A toy's battery pack holds four AAA cells and opens at one end, for adults only. This is the piece that closes it. Heights count outward from the joint with the pack's body.

- The body's outline at the joint is 27.8 × 26 mm with 3.5 mm corners, and its wall is 1.4 mm thick.
- Cells up to 10.5 mm across stand on an 11.5 mm square. Two have their plus ends here, 4.1 mm above the joint; the other two have their minus ends here, 1.2 mm below it, under springs on the contact plates.
- Two contact plates, each 17.3 × 5.8 × 0.4 mm, bridge the cells in pairs. Their backs lie at 5.3.
- A waisted M2 screw on the centre line enters the body. Its head is 3.5 mm across and 1.3 high, and seats at 4.8. A 4 mm ring on the waist must keep it from falling out.
- The toy's wall stands at 6.9. On it a land 14.5 mm wide reaches in to 6.4, across the 27.8 mm side's middle, and must pass.
- 20,000 a year.

There are 6.9 mm between joint and wall, so the cap is 6.8 mm high with a 2.3 mm end. The contact plates press into pockets 0.8 mm deep in that end. Across its outside runs a channel 23 mm wide and 0.5 deep, which lets the land pass and still leaves 1 mm under the contacts.

The screw sits in a central post with a 2.2 mm hole. Its 4 mm ring can't pass that hole, so the screw stays with the cap when it is opened. The head ends at 6.1, below the channel's floor at 6.3, and never rubs on the land.

Tongues on two opposite walls drop into the body and locate the cap along its 27.8 mm side as the screw draws it home. The other way, the screw's head in its 3.9 mm pocket holds it to about 0.2 mm either way, a step at the joint that does no harm. Short ribs centre the two plus ends. They stop at the joint, so the two minus ends are centred by the body.

ABS suits a small injection-moulded cover that carries only spring pressure. Everything draws straight, so the mould needs no slides.

The model, in CadQuery:

```python
"""Battery cap. z counts outward from the middle of the pack's length, so the joint with the body lies at z = 20.7."""

from math import radians, tan
import cadquery as cq

DRAFT = 0.6
CHANNEL_W = 23
CHANNEL_DEPTH = 0.5
CASE_L, CASE_H, CASE_D, CASE_R, CASE_WALL, CASE_END = 55, 27.8, 26, 3.5, 1.4, 2.3
CASE_SEAM = 20.7
CELL_PITCH = 11.5
CONTACT_W = 5.8
CONTACT_SUNK = 0.8
CONTACT_Z = CASE_L / 2 - CASE_END + CONTACT_SUNK
CASE_POST_D, CELL_RIBS = 5.7, 11  # post and ribs clear cells of 10.5
CAP_SEAT = 25.5
CAP_SCREW_HEAD = (3.5, 1.3)


def block(w, d, z0, z1, at=(0, 0), r=0, taper=DRAFT):
    """A box that is w x d at z0 and narrows toward z1."""
    foot = cq.Plane((*at, z0), (1, 0, 0), (0, 0, z1 - z0))
    outline = cq.Sketch().rect(w, d)
    if r:
        outline = outline.vertices().fillet(r).reset()
    return cq.Workplane(foot).placeSketch(outline).extrude(abs(z1 - z0), taper=taper)


def hollow(w, d, z0, z1, floor_r, r=0):
    """The room in a shell, open at z0, with a rounded corner all round its floor at z1."""
    return block(w, d, z0, z1, r=r).faces(">Z").edges().fillet(floor_r)


def post(d, z0, z1, taper=DRAFT):
    """A round boss or hole that is d across at z0 and narrows toward z1."""
    tip = d / 2 - abs(z1 - z0) * tan(radians(taper))
    return (
        cq.Workplane("XZ")
        .polyline([(0, z0), (d / 2, z0), (tip, z1), (0, z1)])
        .close()
        .revolve(360, (0, 0, 0), (0, 1, 0))
    )


def contact_pocket(z0, z1, at):
    """A little narrower than the contact, whose barbs bite into it; the barbs are left undrawn"""
    return block(CONTACT_W - 0.08, CONTACT_W + CELL_PITCH - 0.08, z0, z1, at, taper=0)


HALF_CELL = CELL_PITCH / 2
CAP_CONTACTS = [(-HALF_CELL, 0), (HALF_CELL, 0)]

end, floor = CASE_L / 2, CASE_L / 2 - CASE_END
room = hollow(CASE_H - 2 * CASE_WALL, CASE_D - 2 * CASE_WALL, CASE_SEAM, floor, CASE_WALL / 2, r=CASE_R - CASE_WALL)
cap = block(CASE_H, CASE_D, CASE_SEAM, end, r=CASE_R).faces(">Z").edges().fillet(1).cut(room)

for side in (-1, 1):
    cap = cap.union(block(1.2, 6, floor, CASE_SEAM - 2.5, (side * (CASE_H / 2 - CASE_WALL - 0.65), 0)))  # locating tongues
    cap = cap.union(block(1.2, 5.9, floor, CASE_SEAM, (side * (CASE_H / 2 - CASE_WALL - 0.2), 0)))
    for at in (-HALF_CELL, HALF_CELL):  # ribs at all four cells' places; they centre the two plus ends
        cap = cap.union(block(2, 1.6, floor, CASE_SEAM, (side * (CELL_RIBS + 1), at)))
        cap = cap.union(block(1.6, 1.2, floor, CASE_SEAM, (at, side * (CELL_RIBS + 0.6))))

cap = (
    cap.union(post(CASE_POST_D, floor, CASE_SEAM))
    .cut(block(CHANNEL_W, 2 * CASE_D, end, end - CHANNEL_DEPTH, taper=20))
    .cut(post(2.2, CASE_SEAM, CAP_SEAT, taper=0))
    .cut(post(CAP_SCREW_HEAD[0] + 0.4, end, CAP_SEAT))
)
for place in CAP_CONTACTS:
    cap = cap.cut(contact_pocket(floor, CONTACT_Z, place))

result = cap
```
